Three steel oil pipes run down a tower beside a shake table and are held to fixed rails. This part is the removable half of the holder.

- Pipes, measured from the first one's axis: 33.7 mm outside at 0, and 60.3 mm outside at 170 and 270 mm.
- The rail is 19 mm thick. It has half a seat for each pipe and ends 2 mm behind the plane of their axes.
- Its M10 threads are at −48 and +328 mm, square to that plane. The screws are 70 mm long.
- Each pipe may pull outwards with 1 kN as the tower shakes, and must not rattle.
- Pipes have to come off for service.
- Yearly quantity: eight.

Two caps with half-round seats hold the pipes, each with two screws. One covers the first pipe, from −70 to +70 mm, and the other covers the two thick pipes, from +90 to +350 mm. They are cut from 19.05 mm S355 plate to match the rail, 140 and 260 mm long and 50 mm high. Eight of each are needed a year. Each cap is a piece of its own: the program below draws the one for the thick pipes, and with `clamp = THIN_CLAMP` it draws the one for the first pipe.

The caps start 2 mm in front of the pipes' axes. With the rail's own 2 mm, that draws a 4 mm gap. Pipes thinner than their seats let a cap sink into it. At worst, with one thick pipe 1% under size and the other 1% over, 1.2 mm stays open at the cap's end, so the screws squeeze the pipes and not the two halves.

A single bar with two screws would not keep all three pipes from rattling. Steel pipe varies by 1% in diameter, so a stiff bar may bear on two pipes and leave a thick one 0.6 mm loose. A cap over only one or two pipes, with a screw on either side, always bears on every pipe under it. The first cap has its screws at −48 and +48 mm, the other at +112 and +328 mm. The rail's designer is asked for two more M10 threads, at +48 and +112 mm.

In seats of the pipes' own diameters, a thick pipe that is 1% over size would jam on the edges and hold its cap 5 mm too far out. The caps' seats are therefore 34.5 mm in diameter for the first pipe and 61.5 mm for the thick ones, so that the largest pipe still goes in with its paint. The rail's designer is asked to widen the rail's seats to the same diameters.

The weakest sections lie over the thick pipes, where 21.3 mm of height is left. With 1 kN on each pipe they bend with 58 N m, or 40 MPa. The screws' own squeeze bends them more, so their torque must be limited to 8 N m. Each then pulls with about 4 kN, well over a pipe's 1 kN. Screws as lightly tightened as this need thread lock, or the shaking would work them loose. In the cap for the thick pipes, with each screw 58 mm beyond a pipe, that makes 232 N m, or 162 MPa where the widened seats leave 21.3 mm. At an M10's usual torque a screw pulls with over 25 kN and would bend the cap for good. The 11 mm screw holes run through the 50 mm height, 22 mm from each end of a cap. That leaves 16 to 18 mm of the 70 mm screw in the rail, depending on the pipes' size. Zinc plating suits a part that is taken off and handled, where paint would chip.

The part in build123d (millimetres):

```python
"""Pipe cap for the two thick pipes, or for the thin one if its clamp is chosen below. x is as on the tower, with the first pipe's axis at x = 5710; y = 0 is the plane of the pipes' axes, and +y points away from the rail."""

from collections import namedtuple
from build123d import *

ON_BASE = (Align.CENTER, Align.CENTER, Align.MIN)
T19 = 19.05
Tube = namedtuple("Tube", "d wall")
Drilling = namedtuple("Drilling", "at along d depth tap tap_depth pitch countersink ream", defaults=(0, 0, 0, 0, 0))
CLEAR = {3: 3.2, 4: 4.5, 6: 6.6, 10: 11, 12: 13.5, 16: 17.5, 20: 22, 24: 26, 30: 33}
TOWER_IN, TOWER_W = 4890, 1800
TOWER_OUT = TOWER_IN + TOWER_W
MAIN = Tube(60.325, 7.938)
THIN = Tube(33.7, 4.5)
RED_X, BLUE_X, DRAIN_PIPE_X = 5980, 5880, 5710
BOTTLE_X = (6280, 6530)
BOTTLE_D = 219
RAIL_X = (5560, 6120, TOWER_OUT)
CAP_DEPTH, SLIT, CAP_EDGE, BAND = 50, 2, 22, 12


def drill(holes):
    """Takes drilled and tapped holes out of the part being built. A drill ends in its point."""
    for hole in holes:
        mouth = Plane(hole.at, z_dir=hole.along)
        with Locations(mouth):
            Cylinder(hole.d / 2, hole.depth, align=ON_BASE, mode=Mode.SUBTRACT)
            if hole.tap:
                Cylinder(hole.tap / 2, hole.tap_depth, align=ON_BASE, mode=Mode.SUBTRACT)
            if hole.countersink:
                Cone(hole.countersink / 2, hole.d / 2, (hole.countersink - hole.d) / 2, align=ON_BASE, mode=Mode.SUBTRACT)
        with Locations(mouth.offset(hole.depth)):
            Cone(hole.d / 2, 0, 0.3 * hole.d, align=ON_BASE, mode=Mode.SUBTRACT)


Clamp = namedtuple("Clamp", "span seats")
THIN_SEAT, MAIN_SEAT = THIN.d + 0.8, MAIN.d + 1.175  # room for a pipe 1% over size, with its paint
THIN_CLAMP = Clamp((DRAIN_PIPE_X - 70, DRAIN_PIPE_X + 70), [(THIN_SEAT, DRAIN_PIPE_X)])
MAIN_CLAMP = Clamp((BLUE_X - 80, RED_X + 80), [(MAIN_SEAT, BLUE_X), (MAIN_SEAT, RED_X)])
BOTTLE_CLAMP = Clamp(RAIL_X[1:], [(BOTTLE_D, x) for x in BOTTLE_X])


def clamp_screws(clamp):
    """One at each end, and one between two bottles."""
    between = [sum(BOTTLE_X) / 2] if clamp is BOTTLE_CLAMP else []
    return [clamp.span[0] + CAP_EDGE, *between, clamp.span[1] - CAP_EDGE]


def cap_holes(clamp):
    return [Drilling((x, SLIT + CAP_DEPTH, 0), (0, -1, 0), CLEAR[10], CAP_DEPTH + 2) for x in clamp_screws(clamp)]


clamp = MAIN_CLAMP  # THIN_CLAMP gives the thin pipe's cap

start, end = clamp.span
with BuildPart() as part:
    with BuildSketch():
        Polygon((start, SLIT), (end, SLIT), (end, SLIT + CAP_DEPTH), (start, SLIT + CAP_DEPTH), align=None)
        for d, x in clamp.seats:
            with Locations((x, 0)):
                if d / 2 + BAND > CAP_DEPTH:
                    Circle(d / 2 + BAND)
                Circle(d / 2, mode=Mode.SUBTRACT)
        Polygon((start, -BOTTLE_D), (end, -BOTTLE_D), (end, SLIT), (start, SLIT), align=None, mode=Mode.SUBTRACT)
    extrude(amount=T19 / 2, both=True)
    drill(cap_holes(clamp))

result = part.part
```
